Positions from the rod's chamber-side tip:

- Task: carries a lift pin in vacuum, closes the moving end of a bellows, and takes thrust from a lead nut in air.
- Pin: 2 mm, in a bought spring clip 4 mm long for a 2.5 mm socket.
- Bushing: 4 mm bore, from 5 to 8.5 mm at rest; the rod slides 18 mm through it, tip first.
- Bellows: end ring 12 x 10.4 x 0.3 mm, edge welded, its rear face at 40 mm.
- Slider: 11.5 mm bore, from 42 to 65 mm, widened to 12 over 5 mm at each end.
- Peg: 2.74 mm foot, 3.2 long, radial at 57 mm; its shoulder sits 5.5 mm from the axis.
- Nut: M8 x 0.75, 4.5 mm stub, seats on the rear end at 67 mm.
- Lead screw: 4 mm, enters up to 24.5 mm from the rear.
- Loads: 87 N along the axis; 50 N on the peg, 8.5 mm above its shoulder.
- Corrosive gas in front.
- 1,500 a year.

The rod is a vacuum wall as well as a push rod, so it is one piece of 316 with no joint between nut and pin. Socket and hollow tail are turned first. The slender front is then turned between the tail and a centre in the socket.

The front is 3.94 mm, for 0.06 mm of play in its bushing. Its weakest section, at the socket's vent, has about 6.6 mm²: 87/6.6 = 13 MPa.

At 40 mm a 12 mm disc ends in a lip 0.4 mm thick, thin enough to melt evenly with the bellows' end ring.

The tail is 11.46 mm across. Its 4.5 mm bore is 25.7 mm deep, 1.2 mm beyond the screw's deepest point, and leaves 1.3 mm of metal before the vacuum. The peg stands on a milled flat in 3.25 mm of wall. Two 1 mm vents free the gas under the pin and the air ahead of the screw.

The part in build123d (millimetres):

```python
"""Rod."""

import math
from build123d import *

EDGE = 0.3  # lead-in chamfers
BREAK = 0.2  # chamfers on small pieces
WELD_RECESS = 0.3
RING_L = 5.2
LIP_T, LIP_RELIEF_W, LIP_RELIEF_D = 0.4, 0.9, 10  # weld lips
BELLOWS_OD = 12
BELLOWS_L = 31
ROD_D, ROD_PROUD = 4, 3.5
ROD_PLAY = 0.06  # in the bushing
TAIL_D, TAIL_L, TAIL_BORE, TAIL_BORE_DEPTH, TAIL_PLAY = 11.5, 27, 4.5, 25.7, 0.04  # its length includes the closing disc
TAIL_VENT_AT = 4  # lets the air in and out ahead of the lead screw
SOCKET_D, SOCKET_DEPTH, VENT_D = 2.5, 6, 1  # for a 2 mm lift pin in its clip
NUT_THREAD = 8
NUT_PITCH = 0.75
TAIL_TAP_DEPTH, TAIL_CORE_DEPTH = 6.7, 7.9  # three pitches for the tap's lead behind the nut
PEG_X = 53.5
PEG_SEAT = 5.5
PEG_SEAT_W = 6
PEG_HOLE = 2.8
RING_X = WELD_RECESS
BELLOWS_X = RING_X + RING_L
DISC_X = BELLOWS_X + BELLOWS_L
TAIL_END_X = DISC_X + TAIL_L
ROD_L = ROD_PROUD + TAIL_END_X
UP = (Align.CENTER, Align.CENTER, Align.MIN)


def half_section(*corners):
    """A sketch to revolve about Z, through (diameter, z) corners."""
    with BuildSketch(Plane.XZ) as section:
        with BuildLine():
            Polyline(*[(d / 2, z) for d, z in corners], close=True)
        make_face()
    return section.sketch


def stepped(start, *steps):
    """The half section of a stepped shaft or bore from z = start; each step is (diameter, z at its end)."""
    corners = [(0, start)]
    for d, z in steps:
        corners += [(d, corners[-1][1]), (d, z)]
    return half_section(*corners, (0, corners[-1][1]))


def drill_point(d):
    return d / 2 / math.tan(math.radians(59))


def drilled(d, mouth, floor):
    """The half section of a blind hole that ends in the drill's point."""
    return half_section((0, mouth), (d, mouth), (d, floor), (0, floor + math.copysign(drill_point(d), floor - mouth)))


def rims(part, *places):
    """The circular edges about Z at each (diameter, z)."""
    circles = part.edges().filter_by(GeomType.CIRCLE)
    return [e for e in circles for d, z in places if abs(2 * e.radius - d) < 1e-4 and (e.arc_center - Vector(0, 0, z)).length < 1e-4]


def topside(height, z):
    """A plane that faces the peg's side, with its x along the axis."""
    return Plane(origin=(0, height, z), x_dir=(0, 0, 1), z_dir=(0, 1, 0))


guide_d, tail_d, disc_z = ROD_D - ROD_PLAY, TAIL_D - TAIL_PLAY, ROD_PROUD + DISC_X
with BuildPart() as rod:
    revolve(stepped(0, (guide_d, disc_z), (BELLOWS_OD, disc_z + LIP_T), (LIP_RELIEF_D, disc_z + LIP_T + LIP_RELIEF_W), (tail_d, ROD_L)))
    revolve(drilled(SOCKET_D, 0, SOCKET_DEPTH), mode=Mode.SUBTRACT)
    revolve(stepped(ROD_L, (NUT_THREAD, ROD_L - TAIL_TAP_DEPTH), (NUT_THREAD - NUT_PITCH, ROD_L - TAIL_CORE_DEPTH), (TAIL_BORE, ROD_L - TAIL_BORE_DEPTH)),
            mode=Mode.SUBTRACT)
    chamfer(rims(rod, (guide_d, 0), (SOCKET_D, 0)), BREAK)
    chamfer(rims(rod, (tail_d, ROD_L), (NUT_THREAD, ROD_L)), EDGE)
    with Locations(topside(PEG_SEAT, ROD_PROUD + PEG_X)):
        Box(PEG_SEAT_W, TAIL_D, TAIL_D, align=UP, mode=Mode.SUBTRACT)
        CounterSinkHole(PEG_HOLE / 2, PEG_HOLE / 2 + BREAK, PEG_SEAT, 90)
    with Locations(*[topside(TAIL_D / 2, z) for z in (SOCKET_DEPTH - VENT_D, disc_z + TAIL_VENT_AT)]):
        Hole(VENT_D / 2, TAIL_D / 2)

result = rod.part
```
